- Fixed half of a hinge between a chair's rail and its swinging arm.
- Datum: pin axis, at the hinge's middle; X along the pin.
- Pin: 4 mm steel.
- Screws: 4 mm countersunk wood screws with 8 mm heads.
- Other leaf's knuckles fill X −30 to −20.8, −5.7 to 5.7 and 20.8 to 30.
- Rail: beech, with a flat face 4.1 mm from the pin axis. It runs 46 mm down and inward from the pin at 50° to level and faces outward and down. The rail's rounded edge takes off its first 2.5 mm.
- Wood behind the face: 20 mm at 15 mm from the pin. Farther down, 31 mm from the pin, a groove lies 21 mm behind it.
- The arm swings 220°, until the two leaves close face to face. The other leaf has 3.5 mm high screw heads 27 mm from the pin.
- Load: 1.6 kN straight up at the pin.
- 20,000 a year, in view.

The upward pull presses this leaf against the sloping rail and loads its screws mostly across their shanks. The knuckles are the weak point, because the pull tries to uncurl them.

Two knuckles, each 14.5 mm long, fit between the other leaf's with 0.3 mm of play. The rail's rounded edge leaves them unbacked for 2.5 mm, and where the wood begins the pull passes 4 mm from the middle of the strip. In 2 mm strip the bending there is 1,600 N × 4 mm / 19.3 mm³ = 332 MPa, plus 21 MPa of direct pull. Soft sheet would open. S355MC yields at 355 MPa, so its surface is at the limit, but a flat strip folds only at about half as much bending again. It holds, with no elastic margin, and as a cold-forming grade it takes the curl, whose 2.1 mm inner radius is about one thickness.

The leaf is 60 mm long and reaches 35 mm from the pin. Two 20 mm screws sit 27 mm out and stop short of the groove. The third, 15 mm out, is only 16 mm long because the rail is thinner there. All are countersunk, so their heads stand just 0.5 mm proud when the leaves close.

A progressive die pierces, coins and curls it, and nickel plating finishes it.

CAD program (CadQuery, mm):

```python
"""Lower leaf. Its back lies on Z = 0, and the pin's axis 4.1 mm above that, at Y = 0. The leaf runs from the pin toward -Y."""

import math

import cadquery as cq

HINGE_L = 60
LEAF_L = 35
LEAF_R = 4
LEAF_T = 2
SCREW_X, SCREW_AT, SHORT_AT = 21, 27, 15  # from the middle, and from the pin
UPPER_HOLES = [(-SCREW_X, -SCREW_AT), (SCREW_X, -SCREW_AT)]
LOWER_HOLES = [*UPPER_HOLES, (0, -SHORT_AT)]
KNUCKLE_FROM, KNUCKLE_TO = 6, 20.5  # the lower leaf's two knuckles, from the middle
KNUCKLE_BORE = 4.2
CURL = 295
LEAF_BACK = 4
COUNTERSINK = 7
SCREW_HOLE = 4.5

LOWER_KNUCKLES = [(-KNUCKLE_TO, -KNUCKLE_FROM), (KNUCKLE_FROM, KNUCKLE_TO)]
INNER_R = KNUCKLE_BORE / 2
OUTER_R = INNER_R + LEAF_T


def on_curl(radius, angle):
    """Point of the curl's section, at an angle from where the bend starts."""
    a = math.radians(angle - 90)
    return radius * math.cos(a), OUTER_R + radius * math.sin(a)


plate = (
    cq.Workplane("XY", origin=(0, -LEAF_L, 0))
    .box(HINGE_L, LEAF_L - LEAF_BACK, LEAF_T, centered=(True, False, False))
    .edges("|Z")
    .edges("<Y")
    .fillet(LEAF_R)
)

for start, end in LOWER_KNUCKLES:
    knuckle = (
        cq.Workplane("YZ", origin=(start, 0, 0))
        .moveTo(-LEAF_BACK, 0)
        .lineTo(0, 0)
        .threePointArc(on_curl(OUTER_R, CURL / 2), on_curl(OUTER_R, CURL))
        .lineTo(*on_curl(INNER_R, CURL))
        .threePointArc(on_curl(INNER_R, CURL / 2), (0, LEAF_T))
        .lineTo(-LEAF_BACK, LEAF_T)
        .close()
        .extrude(end - start)
    )
    plate = plate.union(knuckle)

result = (
    plate.copyWorkplane(cq.Workplane("XY", origin=(0, 0, LEAF_T)))
    .pushPoints(LOWER_HOLES)
    .cskHole(SCREW_HOLE, COUNTERSINK, 90)
)
```
